We need the vertical spindle that a small exhibit arm turns on, 35° to each side. Heights are from the upper bearing's top face.

Two taper roller bearings, bore 50 and width 20, sit at 0 to -20 and -100 to -120. Directly below comes a crank, 15 thick with a 50.1 bore, driven through a key 8 wide, 7 high and 14 long. A self-locking bearing nut M50 x 1.5, 14 high, clamps the crank and preloads the bearings.

On top, a turntable lies at +10. It is 10 thick, with a 40 mm centre bore and six 6.6 mm holes on a 60 mm circle. Only the lower 5 mm of that bore is yours.

Six 6 mm hoses and five leads of 3 to 5 mm must pass up the middle and twist freely.

Worst loads: 205 N m of tilting and 146 N m of torque. Yearly number: 3.

Hoses through the middle make this a thick tube with a head. I turn it from C45 with a 35 mm bore. At the 49.4 mm waist the section modulus is about 8,850 mm³, so 205 N m gives 23 MPa.

The key is harder on it. 146 N m at a 25 mm radius is 5.8 kN, and on 4 x 14 mm of keyway side that makes 104 MPa, well within C45. The 4 mm deep keyway leaves 3.5 mm of wall.

Both bearing seats and the thread are turned in one chucking, so they share an axis. The seats are ground to 50.02 mm for a light press fit. The waist between them is relieved, so the upper bearing, which goes on from below, slides past it easily.

The lower seat ends 0.5 mm above the crank's underside, which makes the nut bear on the crank and not on a shoulder. The head, 76 mm across and 10 thick, rests on the upper bearing and is tapped M6 six times. A 5 mm high pilot centres the turntable.

The part in build123d (millimetres):

```python
"""Spindle."""

import math
from typing import NamedTuple
from build123d import *

TAPER_ID = 50
TAPER_W = 20
TAPER_SPAN = 120
CONE_SEAT = TAPER_ID + 0.02
SPINDLE_BORE, SPINDLE_L, HEAD_D, HEAD_T, HEAD_PCD, PILOT_D, PILOT_H = 35, 152, 76, 10, 60, 40, 5
CRANK_T = 15
KEY_W = 8
KEY_L = 14
KEY_SEAT = 4
COARSE = {3: 0.5, 4: 0.7, 5: 0.8, 6: 1, 8: 1.25}
DOWN = (0, 0, -1)


def polar(radius, angle, about=(0, 0)):
    return about[0] + radius * math.cos(math.radians(angle)), about[1] + radius * math.sin(math.radians(angle))


def ring_of(count, diameter, first=0):
    return [polar(diameter / 2, first + k * 360 / count) for k in range(count)]


def section(*points, ball=0):
    """Half section about Z through (diameter, z) or (diameter, z, chamfer); ball rounds the lower end about the origin."""
    spots, path = [Vector(p[0] / 2, p[1]) for p in points], []
    for k, (p, here) in enumerate(zip(points, spots)):
        path += [here + (other - here).normalized() * p[2] for other in (spots[k - 1], spots[(k + 1) % len(spots)])] if len(p) > 2 else [here]
    with BuildSketch(Plane.XZ) as sketch:
        with BuildLine():
            if ball:
                Polyline((ball, 0), *path, (0, -ball))
                CenterArc((0, 0), ball, -90, 90)
            else:
                Polyline(*path, close=True)
        make_face()
    return sketch.sketch


class Bore(NamedTuple):
    """A hole from its mouth: kind is drill, ream or tap; a blind one is drilled to `drilled` and ends in the drill's point."""

    kind: str
    at: tuple
    along: tuple
    d: float
    depth: float
    drilled: float = 0
    pitch: float = 0
    sink: float = 0

    @property
    def core(self):
        return round(self.d - {"drill": 0, "ream": 0.2 if self.d < 13 else 0.5, "tap": self.pitch - 0.01}[self.kind], 1)


def tap(at, d, depth, along=DOWN, drilled=0, pitch=0):
    return Bore("tap", at, along, d, depth, drilled, pitch or COARSE[d])


def cut_bores(bores):
    for b in bores:
        mouth = [(b.sink, 0), (b.d, (b.sink - b.d) / 2)] if b.sink else [(b.d, 0)]
        pilot = [(b.core, b.depth), (b.core, b.drilled)] if b.drilled > b.depth else []
        point = b.drilled + 0.3 * b.core if b.drilled else b.depth
        revolve(Plane(b.at, z_dir=b.along) * section((0, 0), *mouth, (b.d, b.depth), *pilot, (0, point)), Axis(b.at, b.along), mode=Mode.SUBTRACT)


LOWER_SEAT = TAPER_W - TAPER_SPAN
TABLE_BOLTS = ring_of(6, HEAD_PCD, 30)
SPINDLE_BORES = [tap((*p, HEAD_T), 6, HEAD_T) for p in TABLE_BOLTS]
KEY_Z, THREAD_Z = -TAPER_SPAN - CRANK_T / 2, -TAPER_SPAN - CRANK_T + 0.5

pilot, top, waist = PILOT_D - 0.03, HEAD_T + PILOT_H, TAPER_ID - 0.6
head = (SPINDLE_BORE, top, 0.5), (pilot, top, 0.5), (pilot, HEAD_T), (HEAD_D, HEAD_T, 0.5), (HEAD_D, 0, 0.5)
seats = (CONE_SEAT, 0), (CONE_SEAT, -TAPER_W - 1), (waist, -TAPER_W - 3), (waist, LOWER_SEAT + 3), (CONE_SEAT, LOWER_SEAT + 1), (CONE_SEAT, THREAD_Z)
thread = (47.8, THREAD_Z), (47.8, THREAD_Z - 3), (TAPER_ID, THREAD_Z - 3, 1), (TAPER_ID, -SPINDLE_L, 1), (SPINDLE_BORE, -SPINDLE_L, 1)  # M50 x 1.5
with BuildPart() as part:
    revolve(section(*head, *seats, *thread), Axis.Z)
    with BuildSketch(Plane.YZ.offset(TAPER_ID / 2 - KEY_SEAT)), Locations((0, KEY_Z)):
        SlotOverall(KEY_L + KEY_W, KEY_W, rotation=90)  # DIN 6885 keyway
    extrude(amount=KEY_W, mode=Mode.SUBTRACT)
    cut_bores(SPINDLE_BORES)

result = part.part
```
